- Spreads the pull of a lifting eye into the thin roof of a vehicle's hood.
- Roof: flat aluminium sheet, 1.9 mm, with a 9 mm hole for the eye. It can be welded to from below, and must stay clean on top.
- Eye: stands on the roof, on a base 20 mm across, with an M8 thread; its screw comes up from below. The sling pulls on its ring 28 mm above the roof.
- Load: the hood with all that stands on it is about 60 kg and hangs on four eyes. Count on only two, so 300 N each, with slings up to 45 degrees from upright.
- Lifted a few times a year; otherwise only the shaking of rough ground.
- 160 a year.

Without help, the screw's head would pull on a ring of 1.9 mm sheet little wider than itself and dish the roof. A plate under the roof turns that into a push over a wide area.

I make it 70 × 70 mm, so the 300 N reaches the roof along 270 mm of edge: about 1.1 N a millimetre. A sling at 45 degrees also pulls 300 N sideways, 28 mm up, and tips the plate with 8.4 N m. When it pulls along the plate's diagonal, the worst corner carries about 3.1 N a millimetre, still little for a weld on 1.9 mm sheet. At 4.76 mm it is two and a half times as thick as the roof, and stays flat while the sheet around it gives.

It is aluminium 5052, which welds to an aluminium roof. The plate is laser-cut, with corners rounded to 6 mm so that the weld can run round them without a stop. The 9 mm hole in the middle lines up with the roof's, and lets the M8 screw clamp eye, roof and plate together.

The model, in CadQuery:

```python
"""Eye pad."""

import cadquery as cq

CLEAR = {3: 3.4, 4: 4.5, 5: 5.5, 6: 6.6, 8: 9, 10: 11, 12: 13}  # clearance holes, ISO 273 medium, but fine for M12
T_LUG = 4.76

w = 70
d = 70
hole = CLEAR[8]

plate = (
    cq.Workplane("XY")
    .box(w, d, T_LUG, centered=(True, True, False))
    .edges("|Z")
    .fillet(6)
    .faces(">Z")
    .workplane(origin=(0, 0, T_LUG))
    .hole(hole)
)

result = plate
```
